How far a clutch's armature travels is settled by this small part. It stands on a steel flange, the datum, and carries a brake shoe against which the armature rests, nominally 7.8 mm up. That height differs a little from clutch to clutch, and the travel should come out at 0.5 mm each time without later adjustment. A 5 mm stainless rivet runs through the middle and is closed hard against it. Beside it, 5 mm from the rivet's axis, is the edge of a brittle ferrite magnet, 7.7 mm tall, whose two poles are the flange and the shoe; flux must not leak from one to the other here. Damp, 60 °C air. Four go in each clutch, 240,000 a year.

Flange and shoe are the two poles of the magnet, so a post of ordinary steel would short them. I use stainless steel, cold formed from wire and pierced, which is cheap at 240,000 a year and leaves no chips. Plain 304 is barely magnetic only until it is cold formed, so the wire must be the copper-bearing heading grade, 304Cu (1.4567), which stays so.

It is a plain tube, 7.8 mm long. A shape without steps can be made in slightly different lengths with the same tools, then sorted. The assembler gauges each clutch and picks the length that gives 0.5 mm of travel.

The bore is 5.2 mm, free on the rivet. Outside it is 7.5 mm, which leaves 1.3 mm to the magnet. The wall's section is 22.9 mm², more than the rivet's 19.6, so the tension left in the closed rivet can't crush it. The magnet beside it is 0.1 mm lower than the nominal bush, and carries none of that load as long as the bush is the taller. So no bush of 7.7 mm or less may be used; a clutch that gauges shorter needs lower magnets.

The model, in CadQuery:

```python
"""Brake bush."""

import cadquery as cq

FLANGE_Z = 38.5
ROTOR_Z, GAP = 42.5, 0.5  # friction face, and the armature's stroke
ARMATURE_T = 3.3
ARMATURE_Z = ROTOR_Z + GAP
ARMATURE_TOP = ARMATURE_Z + ARMATURE_T
RIVET_HOLE = 5.2
BUSH_D, BUSH_H = 7.5, ARMATURE_TOP - FLANGE_Z  # the bushes carry the shoes and set the gap

result = (
    cq.Workplane("XY")
    .circle(BUSH_D / 2)
    .circle(RIVET_HOLE / 2)
    .extrude(BUSH_H)
)
```
